Needed: a stiffener under the foam cover of an aircraft's electronics bay, to hold the cover down at both ends. Positions in mm from the cover's front edge on the centreline, y aft.

1. The foam cover is 104 wide and 121 long, its rear corners rounded to 16. Its underside is open to the bay.
2. At the rear, the fuselage has a slot 42 wide and 2.4 high, which starts at y 122 and is 6 deep.
3. Two M3 screws at 42.5 either side, y 17, clamp the front; the foam has 6.5 holes there for their heads.
4. The next hatch has a tongue 36 wide that reaches to y 8 at this piece's level and must slip under the foam.
5. Air lifts the cover by about 4 N.
6. The cover can slide 7 lengthwise when the next hatch is off.

A tongue at the rear and screws at the front hold the cover with only two fasteners. One flat piece can provide both, so it is laser-cut from 2 mm plywood, which glues readily to foam and enters the 2.4 mm slot.

The tongue is 40 mm wide and stands out 6 mm; the cover slides back to engage it. At the front, 3.4 mm holes let the screw heads bear on wood inside the foam's larger holes, so tightening does not crush the foam.

A notch 44 mm wide and 12 mm deep in the front edge gives the neighbouring hatch's tongue 4 mm on each side and at its end. The middle is cut out to 76 x 76 mm to save weight. What remains is a frame 14 mm wide at the sides and at least 16 mm across the ends, which keeps the foam flat.

CAD program (CadQuery, mm):

```python
"""Cover plate. Here y is measured from the aircraft's nose: the cover's front edge lies at y = 529."""

import cadquery as cq

HATCH_Y = (222, 528)
COVER_END, COVER_HALF, COVER_SCREWS = 650, 52, [(-42.5, 546), (42.5, 546)]
SEAM = 1
THICK = 2


def rounded_plate(y, width, length, radius):
    return (
        cq.Workplane("XY", origin=(0, y, 0))
        .box(width, length, THICK, centered=(True, True, False))
        .edges("|Z")
        .fillet(radius)
    )


front = HATCH_Y[1] + SEAM
cover = (
    cq.Workplane("XY", origin=(0, front, 0))
    .box(2 * COVER_HALF, COVER_END - front, THICK, centered=(True, False, False))
    .edges("|Z and >Y")
    .fillet(16)
)

result = (
    cover.union(rounded_plate(COVER_END, 40, 12, 3))  # tongue
    .cut(rounded_plate(HATCH_Y[1], 44, 26, 3))
    .cut(rounded_plate(596, 76, 76, 10))
    .faces(">Z")
    .workplane(origin=(0, 0, 0))
    .pushPoints(COVER_SCREWS)
    .circle(1.7)
    .cutThruAll()
)
```
